Front of a tool drawer in a welding table. People pass close by in work clothes and open it with gloves on.

- The opening between the posts is 440 mm wide. Drawers of this height repeat every 182 mm, and neighbouring fronts must not touch.
- Nothing may stand out past the posts' front plane.
- The grip needs at least 20 mm of depth for fingers, behind an opening at least 35 mm high.
- The drawer's box is 413.6 mm wide. Its floor lies 28 mm above the front's lower edge, and its walls can be shaped to follow the front's rear face.
- Pull: up to 200 N, with 30 kg in the drawer.
- Sparks and grit fall from above, so the grip must not be an open slot into the drawer.
- 600 a year.

A bought handle would stand out into the aisle, so the grip is folded into the sheet.

The front is one piece of 1.2 mm DC01, 436 × 180 mm, which leaves 2 mm at each side and between fronts. The face rises to 120 mm, then slopes back at 45° and runs up to the top edge. From there it returns forward and hangs down as a 20 mm strip. Fingers go in through the 40 mm opening and pull on the strip, with about 25 mm of room behind it. The sheet stays closed behind the hand, so grit can't fall through the grip into the drawer.

Fingers pull on the strip's lower edge with up to 200 N. Left as cut, 1.2 mm thick with square corners, it can cut a glove and the hand in it. So that edge is rounded to 0.5 mm on both sides, and its two corners to 3 mm. The rounding runs on along both ends of the front, and is brushed on by machine while the blank is still flat.

A 26 mm return along the foot stiffens the lower edge. All bends run the full width and are parallel, so the blank is laser-cut and folded on the brake without special tools. The flat rear faces give the box somewhere to be spot-welded.

The model, in build123d:

```python
"""Shallow drawer front."""

import math
from build123d import *

FRAME_X = 510
POST = 50
MIDDLE_POST = 5
DRAWERS = ((557, 180), (375, 180), (133, 240))  # underside and height of each front
DRAWER_SHEET = 1.2
DRAWER_GAP = 2
GRIP_DEPTH, GRIP_STRIP, GRIP_SLOPE, GRIP_BACK = 26, 20, 45, 34
GRIP_CORNER, GRIP_EDGE = 3, 0.5  # radii at the strip's lower edge, where fingers pull
INNER_X = FRAME_X - POST
BAY_LEFT = INNER_X + MIDDLE_POST - POST / 2


def sin(angle):
    return math.sin(math.radians(angle))


def cos(angle):
    return math.cos(math.radians(angle))


def bent_profile(points):
    """The section of a drawer's sheet from the corners of its centre line; the inside radius is one thickness."""
    with BuildSketch() as profile:
        with BuildLine():
            FilletPolyline(*points, radius=1.5 * DRAWER_SHEET)
        trace(line_width=DRAWER_SHEET)
    return profile.sketch


def drawer_front_line(height):
    """Depth and height of its corners: a return at the foot, the face, the slope into the grip, its back and its strip."""
    half, back = DRAWER_SHEET / 2, GRIP_DEPTH + DRAWER_SHEET / 2
    knee = height - GRIP_BACK - GRIP_DEPTH * cos(GRIP_SLOPE) / sin(GRIP_SLOPE)
    return [(GRIP_DEPTH, half), (half, half), (half, knee), (back, height - GRIP_BACK), (back, height - half), (half, height - half), (half, height - GRIP_STRIP)]


DRAWER_FRONT = BAY_LEFT - 2 * DRAWER_GAP
height = DRAWERS[0][1]

with BuildPart() as front:
    extrude(Plane.YZ * bent_profile(drawer_front_line(height)), amount=DRAWER_FRONT / 2, both=True)
    for way, radius in ((Axis.Y, GRIP_CORNER), (Axis.X, GRIP_EDGE)):  # corners first, so that the edge's rounding runs on round them and along both ends
        strip_end = front.faces().sort_by_distance((0, DRAWER_SHEET / 2, height - GRIP_STRIP))[0]
        fillet(strip_end.edges().filter_by(way), radius)

result = front.part
```
